Two of these carry a 19 kg carriage inside a moving gantry. Datum: middle of the underside's outer edge; x inward, y lengthwise (to the right, seen from outside), z up, mm.

- Rail 15 wide, 580 long: axis x 56, seat z 48, ten M4 at 60 pitch, set straight against an edge.
- Magnet track: x 2 to 30, seat z 14, M4 from below at x 16, y ±63, ±210.
- Scale 12 high: on a face at x 66, lower edge z 30.
- Side wall on the outer edge: M4 at z 5, y -30, 0, 150, ±60, ±120, ±180, ±210, ±240, ±270, ±304.
- End beams at y ±310: M5 at x 56, z 12 and 34; x 30, z 7. Dowels 5 at x 17, 71, z 7.
- Cable parts below: M4 at x 37, y ±180; x 19, y -280, -220, 186, 246.
- Gantry's protective earth, on one of the two: ring terminal under an M6 screw from below at x 20, y 105, on bare metal.
- Load: 95 N down; 2.5 kN lengthwise in a crash.
- Low mass; 50 yearly.

Rail, track and scale must agree with each other, so one piece carries all three, and their seats are cut in one set-up. Milled 6061 keeps the moving mass low; the bed is anodised afterwards. The coat insulates, so the M6 earth hole and a spot 14 mm across round its mouth on the underside are masked and stay bare.

The section is a 14 mm plate, 78 mm wide, with a pedestal 20 mm wide that lifts the rail to 48 mm. On its own, between the end beams, it would sag 95 × 620³ / (48 × 69,000 × 325,000) = 0.02 mm under the carriage. That is why the side wall is screwed to its edge at 17 places: it stiffens the bed along its whole length.

A lip 3 mm high beside the rail is the edge that the rail is pushed against. A ledge 1 mm deep, ending at z 30, does the same for the scale. Reamed holes in both ends take dowels, so that the bed returns to its place after dismantling.

CAD program (CadQuery, mm):

```python
"""Y bed. Lower part of a C-profile: it carries rail, track and scale.

The origin is the brief's datum, but x runs outward here: the brief's x 56 is -56.
"""

import cadquery as cq


def both(*values):
    return [side * v for v in values for side in (-1, 1)]


def row(count, pitch, middle=0):
    return [middle + (k - (count - 1) / 2) * pitch for k in range(count)]


def grid(us, vs):
    return [(u, v) for u in us for v in vs]


PITCH = {3: 0.5, 4: 0.7, 5: 0.8, 6: 1, 8: 1.25, 10: 1.5, 12: 1.75, 16: 2, 20: 1.5, 24: 1.5, 25: 1.5}
CLEAR = {3: 3.4, 4: 4.5, 5: 5.5, 6: 6.6, 8: 9, 10: 11, 12: 13.5, 16: 17.5}
COUNTERBORE = {3: 6, 4: 8, 5: 10, 6: 11, 8: 15, 10: 18}
SUNK = {3: 3.2, 4: 4.5, 5: 5}  # depth of a counterbore
RAIL_W = 15
RAIL_PITCH = 60
DATUM_H = 3
Y_MOTOR = dict(width=28)
GANTRY_X = 238
GANTRY_Z = 972
TRUSS_T = 10
WINDOW_Y = 310
TRUSS_FOOT_SCREWS = grid([-30, 0, 150] + both(60, 120, 180, 210, 240, 270, 304), [5])  # y, z
BED_X, BED_W, BED_T, PEDESTAL_W, PEDESTAL_H = GANTRY_X - TRUSS_T, 78, 14, 20, 48
Y_RAIL_X = 172
Y_RAIL_HOLES = row(10, RAIL_PITCH)
BED_END_SCREWS = [(Y_RAIL_X, 12), (Y_RAIL_X, 34), (198, 7)]  # x, z
BED_DOWELS, BED_DOWEL_D, BED_DOWEL_L = [(157, 7), (211, 7)], 5, 20  # x, z
Y_TRACK_X = 198
Y_TRACK_SCREWS = both(63, 210)
Y_MOTOR_X = Y_TRACK_X + Y_MOTOR["width"] / 2
Y_SCALE_Z = 1008
Y_SCALE_H = 12
Y_SCALE_LEDGE = 1
BED_EARTH = (-20, 105)
BAND_Y = 216
BRACKET_Y = (-250, BAND_Y)
BRACKET_SCREWS = grid([-42], both(30))
BAR_X = 251
TRAY_SCREWS = grid(both(191), both(180))
OVERDRILL = 2
PRESS = 0.02


def holes(body, face, points, way, d, depth):
    """Blind holes from a workplane, along its normal (way 1) or against it (way -1)."""
    return body.cut(face.pushPoints(points).circle(d / 2).extrude(way * depth))


def tapped(body, face, points, way, m, depth):
    """Blind threads, drilled three pitches deeper."""
    body = holes(body, face, points, way, m, depth)
    return holes(body, face, points, way, m - PITCH[m], depth + 3 * PITCH[m])


def cleared(body, face, points, way, m, depth, sunk=0):
    """Clearance holes, counterbored by sunk."""
    body = holes(body, face, points, way, CLEAR[m], depth)
    if sunk:
        body = holes(body, face, points, way, COUNTERBORE[m], sunk)
    return body


def reamed(body, face, points, way, d, depth):
    """Blind holes for dowels, drilled a little deeper."""
    body = holes(body, face, points, way, d, depth)
    return holes(body, face, points, way, round(d - 0.2, 1), depth + OVERDRILL)


rail, w = Y_RAIL_X - BED_X, PEDESTAL_W / 2
bottom = cq.Workplane("XY")
top = cq.Workplane("XY", origin=(0, 0, PEDESTAL_H))
side = cq.Workplane("YZ")

bed = (
    cq.Workplane("XZ")
    .polyline([(0, 0), (0, BED_T), (rail + w, BED_T), (rail + w, PEDESTAL_H), (rail - w, PEDESTAL_H), (rail - w, BED_T), (-BED_W, BED_T), (-BED_W, 0)])
    .close()
    .extrude(WINDOW_Y, both=True)
)
datum = cq.Workplane("XY", origin=(rail + RAIL_W / 2, 0, PEDESTAL_H)).box(
    w - RAIL_W / 2, 2 * WINDOW_Y, DATUM_H, centered=(False, True, False)
)
# the scale is laid against it
ledge = cq.Workplane("XY", origin=(rail - w - Y_SCALE_LEDGE, 0, BED_T)).box(
    Y_SCALE_LEDGE, 2 * WINDOW_Y, Y_SCALE_Z - Y_SCALE_H / 2 - GANTRY_Z - BED_T, centered=(False, True, False)
)
bed = bed.union(datum).union(ledge)

bed = holes(bed, bottom, [BED_EARTH], 1, 6, BED_T)
bed = tapped(bed, top, grid([rail], Y_RAIL_HOLES), -1, 4, 9)
bed = tapped(bed, side, TRUSS_FOOT_SCREWS, -1, 4, 8)
bed = cleared(bed, bottom, grid([Y_MOTOR_X - BED_X], Y_TRACK_SCREWS), 1, 4, BED_T, SUNK[4])
for s in (-1, 1):
    end = cq.Workplane("XZ", origin=(0, s * WINDOW_Y, 0))
    bed = tapped(bed, end, [(x - BED_X, z) for x, z in BED_END_SCREWS], s, 5, 13)
    bed = reamed(bed, end, [(x - BED_X, z) for x, z in BED_DOWELS], s, BED_DOWEL_D - PRESS, BED_DOWEL_L / 2 + 1)
tray_screws = [(x - BED_X, y) for x, y in TRAY_SCREWS if x > 0]
bracket_screws = [(BAR_X - BED_X + x, middle + y) for middle in BRACKET_Y for x, y in BRACKET_SCREWS]
bed = tapped(bed, bottom, tray_screws + bracket_screws, 1, 4, 8)

result = bed
```
